A switching transistor in a TO-220 case gives off 1.5 W and must be cooled by a part that lies flat under it on an upright circuit board, staying below 90 °C in still air of 40 °C. Measured from the M3 screw that clamps the stack, the transistor's leads enter the board 17.8 mm below and the board's edge is 15.9 mm above; the insulating pad is 11.5 mm wide, and a shoulder bush of 3.6 mm diameter reaches 1.0 mm into the cooling part. The yearly need is 500, with no budget for a die.

A 50 K rise in still air, at about 10 W/m²K, needs 1.5 / (10 x 50) = 0.003 m². A flat plate of 50.4 x 26.5 mm shows only 0.0013 m² on its free face, so the part needs fins. I saw it from a stock 6063 heat-sink profile, drill it and anodise it black.

Four fins, 15 mm high overall and 1.9 mm thick, bring the surface to about 0.004 m² and the rise to 38 K. They run vertically, so warm air can climb between them. They stand in pairs at the sides, which leaves 34 mm in the middle for the transistor and a nut driver.

The 26.5 mm length is centred on the screw and stops about 4.5 mm short of the line where the leads enter the board. The base is 2.5 mm thick, and its 3.7 mm hole takes the end of the bush. A second hole of 4.3 mm lies 8.5 mm above the first.

The model, in CadQuery:

```python
"""Large sink."""

import cadquery as cq

TAB_HOLE = 3.7
SINK_W, SINK_L, SINK_H, SINK_BASE = 50.4, 26.5, 15, 2.5
FIN_T, FIN_PITCH, FIN_R = 1.9, 6.3, 0.6
SPARE_HOLE_D, SPARE_HOLE_Y = 4.3, 8.5

outer = (SINK_W - FIN_T) / 2
result = (
    cq.Workplane("XY")
    .box(SINK_W, SINK_L, SINK_BASE, centered=(True, True, False))
    .pushPoints([(s * x, 0) for s in (-1, 1) for x in (outer, outer - FIN_PITCH)])
    .box(FIN_T, SINK_L, SINK_H, centered=(True, True, False))
    .edges("|Y")
    .fillet(FIN_R)
    .pushPoints([(0, 0)])
    .circle(TAB_HOLE / 2)
    .cutThruAll()
    .pushPoints([(0, SPARE_HOLE_Y)])
    .circle(SPARE_HOLE_D / 2)
    .cutThruAll()
)
```
